A robot's wrist joints turn with a 2 mm gap between housing and next link. In it a thin plastic ring slides on the housing. Something must press that ring home and keep dust and splashes out.

From the housing's rim, toward the link:

- Sliding ring: 0 to 0.65 mm.
- Link's face: at 2 mm, from 75 to 81 mm in diameter. It turns together with the ring. At one place a notch 4 mm wide crosses it; a round 4 mm pin lies in the notch, its top 0.2 mm deeper than the face.
- Inside: the link's spigot, 73.92 mm.
- Outside: a silicone band with a free bore of 79.8 mm, stretched over the link's 81 mm.
- Through the tolerances of the stacked pieces, the gap may be 0.2 mm wider or narrower.
- The push should stay light, since it brakes the joint.
- IP54, up to 45 °C.
- Three in an arm, 1,200 a year.

The space left is 1.35 mm high and can vary from 1.15 to 1.55 mm. A solid rubber ring would go from loose to very stiff over that range. Closed-cell foam stays soft, and water does not soak through it.

I take sheet 2 mm thick. It is squeezed by a third at the nominal gap, by 22% at the widest and by 42% at the narrowest, so it always presses and never goes solid.

The notch is the exception. Even fully sprung back, the foam ends 2.65 mm from the rim, and the round pin curves away below that. Foam alone would leave an opening about 0.8 mm wide on each side of the pin. Water could also run round the pin's outer end and in beneath it, where the notch leaves 0.3 mm.

So once the link is screwed on, the notch is filled from outside with neutral-curing silicone sealant: both openings, and over the pin's end, flush with the link's 81 mm. It must cure before the band is slid over it, or it would bond to the band. It is picked out and renewed whenever the joint's zero is set against the pin or the link comes off.

The ring is 74 mm inside, to slip over the spigot, and 79.8 mm outside, the band's free bore, so the band is not pushed outward over the gap. That leaves foam 2.9 mm wide.

Both neighbours turn with it, so the foam itself does not rub. A plain flat ring is die-cut from sheet with one simple cutter.

The part in CadQuery (millimetres):

```python
"""Gap seal 17, at its free thickness. z = 0 is one of its own flat faces, not the housing's rim."""

import cadquery as cq

BAND_STRETCH = 1.2
GAP_SEAL_T = 2  # foam, squeezed by a third behind the gap ring
BAND_T = 1.5

housing_d = 84
spigot_d = 74
seat_d = housing_d - 2 * BAND_T
band_bore = seat_d - BAND_STRETCH

# It can't fill the notch round the link's pin: that gets silicone sealant at assembly
seal = cq.Workplane("XY").circle(band_bore / 2).circle(spigot_d / 2).extrude(GAP_SEAL_T)

result = seal
```
